Two idle pulleys carry a 600 mm wide conveyor belt, and each turns with a shaft of its own. Design that shaft: two a machine, 80 a year.

From the shaft's middle:
- the pulley sits on two hubs with 20 mm bores, from 268 to 310 mm on either side, each held by a set screw;
- a flange bearing with a 20 mm bore is bolted outside each side rail, from 355 to 388 mm, also with a set screw.

The belt pulls with 600 N in each run and wraps the end pulley halfway, and a 50 kg carton may stand above it. Together that is 1.3 kN across the shaft. It turns at about 70 rpm and transmits no drive. The pulley must come off its shaft for repair. Indoors, dry.

Hubs and bearings all have 20 mm bores, so one plain diameter runs from end to end. Nothing has to be turned down. I saw bright C45 bar to 776 mm, which ends flush with the bearings at 388 on each side.

The load is 650 N on each side. At worst it acts at the hub's inner end, 268 mm out, and the bearing's middle is at about 371. The moment is 650 x 103 = 67 N m. A 20 mm bar has 785 mm³, so 85 MPa, and turning reverses it all the time. C45 bears that, because no shoulder, keyway or weld weakens the bar.

No keyway is needed, as the shaft only idles and set screws hold the hubs. The bar is ground 0.04 mm under size, so that hubs and bearings slide on and the pulley comes off again. A 0.5 mm chamfer at each end leads them in. The finish is oil.

The model, in CadQuery:

```python
"""Pulley shaft."""

import cadquery as cq

SHAFT_PLAY = 0.04
SHAFT_LEAD = 0.5
PULLEY_SHAFT = 20
PULLEY_SHAFT_L = 776

result = (
    cq.Workplane("XY")
    .circle((PULLEY_SHAFT - SHAFT_PLAY) / 2)
    .extrude(PULLEY_SHAFT_L / 2, both=True)
    .edges("%CIRCLE")
    .chamfer(SHAFT_LEAD)
)
```
